The housing round a lifting column needs a rear that fitters can take off to reach the guides and cables. x and y run from the column's axis, z from the housing's lower edge.
- The fixed front part is 350 mm wide outside, of 2 mm sheet, and its side walls end at y = 126. The housing's rear face is at y = 175.
- A lid lies on top at z = 588. Strips welded under the front's side walls run on under the rear's, with their upper faces at z = 0.
- Threaded M5 lugs sit inside both side walls at y = 134, z = 75 and 515. They are welded in and may be half a millimetre off.
- An energy chain, 26 mm wide in x and centred at x = −112, moves up and down inside. It reaches back to y = 163.5. Its moving end comes down to z = 480. Leave 25 mm for fingers beside the chain and below its moving end.
- One person lifts the part off. 400 a year.

Taking it off with four screws, without disturbing the lid or the front, suggests a shallow tray: a full-width back with two side legs of 49 mm that meet the front's walls at the seam. It is laser cut from 2 mm S235 and bent twice with a 12 mm inside radius. At just under 4 kg one person can hold it while turning the screws.

The screws go in from the sides. Their holes are 6.2 mm for M5, which takes up 0.6 mm of error in the welded lugs.

The chain runs close inside the back wall, so the wall is slotted there from its upper edge: 78 mm wide and 139 mm deep. The slot's sides stay 26 mm from the chain, and its floor lies 32 mm below the lowest point of the moving end. The open cut edges are broken by 0.3 mm before powder coating.

The part is 587 mm high, 1 mm less than the room between the strips and the lid. A rear of the full 588 mm has no play: with some 0.08 mm of powder on its upper and lower edges it is 0.16 mm too high, and jams under the lid. At 587 mm, 0.84 mm of play is left after coating.

The part in build123d (millimetres):

```python
"""Pedestal rear."""

from dataclasses import dataclass
from build123d import *

PITCH = {2.5: 0.45, 3: 0.5, 4: 0.7, 5: 0.8, 6: 1, 8: 1.25, 10: 1.5, 12: 1.75, 16: 2}
DECK_Z = 210
EDGE_BREAK = 0.3
SHEET_HOLE = 6.2  # for M5, with room for the play of a weldment
PEDESTAL, PEDESTAL_TOP, PEDESTAL_SHEET, PEDESTAL_BEND, PEDESTAL_BACK = 350, 805, 2, 12, 49
STRIP = (50, 5)
REAR_SCREW_EDGE, REAR_SCREW_Z = 8, (290, 730)
REAR_SLOT = (78, 139)
LID_PLAY = 1  # between the upper edge and the lid, with room for the powder
CHAIN_R = 100
CHAIN_X = -12
SLOT_X = CHAIN_X - CHAIN_R


def chamfered(corners):
    """Corners (u, v) or (u, v, chamfer) as plain points."""
    points = []
    for k, corner in enumerate(corners):
        here = Vector(corner[:2])
        others = (corners[k - 1], corners[(k + 1) % len(corners)]) if len(corner) > 2 else ()
        points += [here + (Vector(o[:2]) - here).normalized() * corner[2] for o in others] or [here]
    return [(round(p.X, 4), round(p.Y, 4)) for p in points]


def outline(corners, plane=Plane.XY):
    return plane * Face(Wire.make_polygon(chamfered(corners)))


def block(size, centre, radius=0, mode=Mode.ADD):
    """A block that stands on the middle of its underside, with round upright edges."""
    with BuildSketch(Plane(centre)) as plan:
        RectangleRounded(size[0], size[1], radius) if radius else Rectangle(size[0], size[1])
    extrude(plan.sketch, size[2], mode=mode)


@dataclass
class Drilling:
    """A drilled hole; tap is the depth of its thread, sink the diameter of its countersink."""
    at: Vector
    way: Vector
    d: float
    depth: float
    tap: float = 0
    sink: float = 0
    pitch: float = 0
    reamed: bool = False

    @property
    def drill(self):
        return round((self.d - (self.pitch or PITCH[self.d])) * 20 + 0.01) / 20 if self.tap else self.d - 0.2 * self.reamed


UP, DOWN, RIGHT, LEFT, BACK, FRONT = (Vector(v) for v in ((0, 0, 1), (0, 0, -1), (1, 0, 0), (-1, 0, 0), (0, 1, 0), (0, -1, 0)))


def drill(holes):
    """Cuts drilled holes with their points; threads stand at the major diameter."""
    cutters = []
    for h in holes:
        r, core, full = h.d / 2, h.drill / 2, h.tap or h.depth - 0.1
        mouth = [(h.sink / 2, 0), (r, h.sink / 2 - r)] if h.sink else [(r, 0)]
        step = [(r, full), (core, full)] if core < r else []
        at = Plane(h.at, z_dir=h.way).location
        section = outline([(0, 0), *mouth, *step, (core, h.depth), (0, h.depth + 0.6 * core)], Plane.XZ)
        cutters.append(at * Solid.revolve(section, 360, Axis.Z))
    add(cutters, mode=Mode.SUBTRACT)


@dataclass
class Folded:
    """A sheet folded along z: its middle line, thickness, inside radius, length, cut holes, drilled holes, notches (z, width, height) in its first edge,
    and slots (x, y, width, depth) in the upper end of a leg that lies along x."""
    line: list
    sheet: float
    bend: float
    length: float
    cut: tuple = ()
    drilled: tuple = ()
    notches: tuple = ()
    slots: tuple = ()


WALL_X, PEDESTAL_Z = (PEDESTAL - PEDESTAL_SHEET) / 2, DECK_Z + STRIP[1]
PEDESTAL_WALL = PEDESTAL_TOP - PEDESTAL_SHEET - PEDESTAL_Z
PEDESTAL_SEAM = PEDESTAL / 2 - PEDESTAL_BACK
PEDESTAL_REAR = Folded([(WALL_X, PEDESTAL_SEAM), (WALL_X, WALL_X), (-WALL_X, WALL_X), (-WALL_X, PEDESTAL_SEAM)], PEDESTAL_SHEET, PEDESTAL_BEND, PEDESTAL_WALL - LID_PLAY,
                       cut=[Drilling(Vector(side * PEDESTAL / 2, PEDESTAL_SEAM + REAR_SCREW_EDGE, z - PEDESTAL_Z), LEFT * side, SHEET_HOLE, PEDESTAL_SHEET) for side in (-1, 1) for z in REAR_SCREW_Z],
                       slots=[(SLOT_X, WALL_X, *REAR_SLOT)])
f = PEDESTAL_REAR
deburred = True

with BuildPart() as piece:
    with BuildSketch():
        with BuildLine():
            FilletPolyline(*f.line, radius=f.bend + f.sheet / 2)
        trace(line_width=f.sheet)
    extrude(amount=f.length, dir=UP)
    if f.cut or f.drilled:
        drill([*f.cut, *f.drilled])
    for z, width, height in f.notches:
        block((f.sheet, 2 * height, width), (*f.line[0], z - width / 2), mode=Mode.SUBTRACT)
    for x, y, width, depth in f.slots:
        block((width, f.sheet, depth), (x, y, f.length - depth), mode=Mode.SUBTRACT)
    if deburred:
        cut_faces = piece.faces().filter_by(GeomType.PLANE).filter_by(lambda face: 2 * face.area < f.sheet * face.outer_wire().length)
        chamfer([e for e in cut_faces.edges() if e.length > f.sheet + EDGE_BREAK], EDGE_BREAK)

result = piece.part
```
